Design the digging edge of a small wooden excavator bucket. It scoops beads and sand off a school desk, and children's fingers will be near it, so it may not end in points.

Measure from the middle of its rear edge. The bucket's two sides are 2.5 mm plywood, 44 mm apart, each with a slot of 8.25 x 2.6 mm centred 12.7 mm forward. The sides end 24.5 mm forward, and the digging edge may reach to 34 mm. The plate behind it starts 0.3 mm away, at an angle of 35°. A hard push can put 2 N on a single tooth. There's no glue; the kit's screw is 2.3 x 6 mm with a 5 mm collar. Make it for 20,000 kits a year, with no tooling.

Six teeth fill the 44 mm width at a pitch of 7.3 mm. Each is 6 mm long and starts where the sides end, so the plate is 30.5 mm long in all. The tips are cut to 0.8 mm flats, which still enter beads but aren't points.

With 2 N across one tip, the root of the tooth sees 2 x 6 = 12 N mm. On a section 7.3 mm wide and 2.5 mm thick that is 1.6 MPa, so the sides' own plywood is strong enough. Laser cutting gives the tooth outline at no extra tooling cost.

An 8 mm tab at each end enters the side's slot. It has a 1.8 mm slit, 4.2 mm deep from the shoulder, into which the screw cuts its thread. The tab is 2.2 mm long, so the collar bears on the side and pulls it against the plate.

The part in FreeCAD (millimetres):

```python
"""Bucket lip. The origin is midway between the two tabs, 12.7 forward of the middle of the rear edge; x points forward, to the teeth."""

import FreeCAD as App
import Part
from FreeCAD import Vector

PLY = 2.5  # basswood model plywood; set to each batch's measured thickness, and the tabs' length follows
TAB_LEAD = 0.4
SCREW_TAB = 8
TAB_H = PLY - 0.3  # a tab ends short of the outer face, so that the screw's collar draws the joint shut
SLIT_W, SLIT_DEPTH = 1.8, 4.2  # the screw's pilot; its depth counts from the tab's shoulder
BUCKET_GAP = 44
LIP_L = 30.5
SCREW_TAB_AT = 12.7
TEETH, TOOTH_L, TOOTH_FLAT = 6, 6, 0.8


def face(points):
    corners = [Vector(x, y, 0) for x, y in points]
    return Part.Face(Part.makePolygon(corners + corners[:1]))


def tabs(width, gap):
    """Sketch of two tabs with a lead-in, for side plates that stand `gap` apart along y."""
    x, y = width / 2, gap / 2 + TAB_H
    return face([
        (-x + TAB_LEAD, -y), (x - TAB_LEAD, -y), (x, -y + TAB_LEAD), (x, y - TAB_LEAD),
        (x - TAB_LEAD, y), (-x + TAB_LEAD, y), (-x, y - TAB_LEAD), (-x, -y + TAB_LEAD),
    ])


pitch, root = BUCKET_GAP / TEETH, LIP_L - TOOTH_L - SCREW_TAB_AT
ends = tabs(SCREW_TAB, BUCKET_GAP)

outline = [(-SCREW_TAB_AT, BUCKET_GAP / 2), (-SCREW_TAB_AT, -BUCKET_GAP / 2)]
for i in range(TEETH):
    y = (i - (TEETH - 1) / 2) * pitch
    outline += [
        (root, y - pitch / 2),
        (root + TOOTH_L, y - TOOTH_FLAT / 2),
        (root + TOOTH_L, y + TOOTH_FLAT / 2),
    ]
outline.append((root, BUCKET_GAP / 2))

thickness = Vector(0, 0, PLY)
lip = face(outline).extrude(thickness).fuse(ends.extrude(thickness))
for y in (-BUCKET_GAP / 2, BUCKET_GAP / 2):
    lip = lip.cut(Part.makeBox(SLIT_W, 2 * SLIT_DEPTH, PLY, Vector(-SLIT_W / 2, y - SLIT_DEPTH, 0)))

result = lip.removeSplitter().translated(Vector(0, 0, -PLY / 2))
Part.show(result)
```
